A drone's thin canopy has to be screwed down at its two slanted front corners, where the only metal nearby is a flat top with an M3 thread 6 mm deep. The canopy's screw, an M3 by 8, comes in horizontally, 10 mm above that flat and 7 mm to one side of the thread; the canopy's inner face stands 4.1 mm out from the line that joins the two, and its wall is 2.4 mm thick under the screw's head. The pull is under 10 N, the canopy comes off often for service, and 200 are needed a year.

All this needs is a small block with two crossing holes, so I saw it from 6061 bar and drill it in a jig. Threads in metal survive the frequent removal; a thread in the canopy's plastic wouldn't.

The block is 14 mm long, 8 thick and 14 high. At 8 mm its face lies 0.1 mm inside the canopy, so the screw pulls the wall against metal without bending it. An M3 by 8 screw reaches 5.5 mm into the block; its thread goes right through, so it can't bottom, and the same block serves the left and the right corner.

The upright hole is a 3.4 mm clearance for a long M3 screw into the flat. At a distance of 7 mm the two holes leave 3.8 mm of metal between them. Above the canopy's thread 2.5 mm remain, and 2 mm beside it.

The part in CadQuery (millimetres):

```python
"""Canopy lug."""

import cadquery as cq

CLEAR = {2.5: 2.9, 3: 3.4, 4: 4.5, 5: 5.3}
CANOPY_LUG = (14, 8, 14)
CANOPY_LUG_PITCH = 7
CANOPY_LUG_Z = 10

length, thick, high = CANOPY_LUG

result = (
    cq.Workplane("XY")
    .box(length, thick, high, centered=(True, True, False))
    .translate((CANOPY_LUG_PITCH / 2, 0, 0))
    .faces(">Z")
    .workplane(origin=(0, 0, 0))
    .pushPoints([(CANOPY_LUG_PITCH, 0)])
    .hole(CLEAR[3])
    .copyWorkplane(cq.Workplane("XZ", origin=(0, -thick / 2, 0)))
    .pushPoints([(0, CANOPY_LUG_Z)])
    .hole(3)
)
```
